The chamber of an incubator opens at the front behind a hinged glass pane. One seal must close the pane against the chamber, and also close the gap between the chamber's sheet wall and the cabinet's front plate. 2,000 are needed a year.

Depths are from the front face of the front plate.
- The chamber wall is 1 mm thick and 643 x 700 mm inside, with 30 mm corners. Its edge ends 1 mm behind the datum.
- The plate is 1.5 mm thick. Its opening is 652 x 709 mm with 34.5 mm corners.
- The shut pane's back face is 6 mm in front of the datum. The pane is 668 x 726 mm, centred on the opening.
- A small hand knob draws the pane shut, so the seal must yield easily.
- Chamber pressure reaches 1 mbar.
- It is pushed on from the front by hand.
- It lives at 37 °C and over 90% humidity, with peroxide vapour and wiping with 70% ethanol.

Two joints have to be closed, one fixed and one that opens daily. I do both with one closed ring of silicone, which stays soft in warm damp air and stands peroxide and ethanol. Compression moulding makes it whole, so there is no glued joint to leak.

An 8 mm deep slot takes the chamber wall. It is 1 mm wide at the bottom and 0.5 mm at the mouth, so it pinches the sheet. Outside the slot a bead hooks 1.5 mm behind the front plate, and its tapered leg leads it through the opening. A 7 mm flange covers the plate's edge from the front.

A thin lip seals on the glass. Squeezing a solid section would take far more force than a hand knob gives, but a lip 1.1 to 1.8 mm thick only bends. It stands 7.6 mm high against a 6 mm gap, so the pane bends it 1.6 mm. It leans outward and touches the glass about 5 mm inside the pane's edge.

CAD program (CadQuery, mm):

```python
"""Inner gasket. Grips the liner's edge and the front plate; its lip seals on the glass.

z = 0 is the front face of the front plate, and z points forward, to the glass.
LINER_Y (the edge of the chamber wall) and GLASS_Y (the pane's back face) are depths behind that face, so their signs are opposite to z.
"""

import cadquery as cq

SHEET = 1
PLATE = 1.5
CHAMBER_X = 321.5
CHAMBER_H = 700
CORNER = 30
LINER_Y = 1
GASKET_SEAT, GASKET_LIP, GASKET_GRIP = 4.5, 1.6, 0.5  # how far the glass and the liner bend its lips
GLASS_Y = -6

seat, lip = GASKET_SEAT, GASKET_LIP - GLASS_Y
straight_x, straight_y = CHAMBER_X - CORNER, CHAMBER_H / 2 - CORNER  # where the corners begin

path = (
    cq.Workplane("XY")
    .moveTo(CHAMBER_X, -straight_y)
    .vLineTo(straight_y)
    .tangentArcPoint((-CORNER, CORNER))
    .hLineTo(-straight_x)
    .tangentArcPoint((-CORNER, -CORNER))
    .vLineTo(-straight_y)
    .tangentArcPoint((CORNER, -CORNER))
    .hLineTo(straight_x)
    .tangentArcPoint((CORNER, CORNER))
    .close()
)

result = (
    cq.Workplane("XZ", origin=(CHAMBER_X, -straight_y, 0))
    .polyline([
        (GASKET_GRIP - 2.5, -9), (GASKET_GRIP, -9), (0, -LINER_Y), (SHEET, -LINER_Y), (SHEET, -9),
        (seat - 1, -9), (seat + 1.5, -3), (seat + 1.5, -PLATE), (seat, -PLATE), (seat, 0),
        (11.5, 0), (11.5, 1.5), (1.5, 2.5), (8, lip - 1), (7.5, lip), (-2.5, 2.5),
    ])
    .close()
    .sweep(path)
)
```
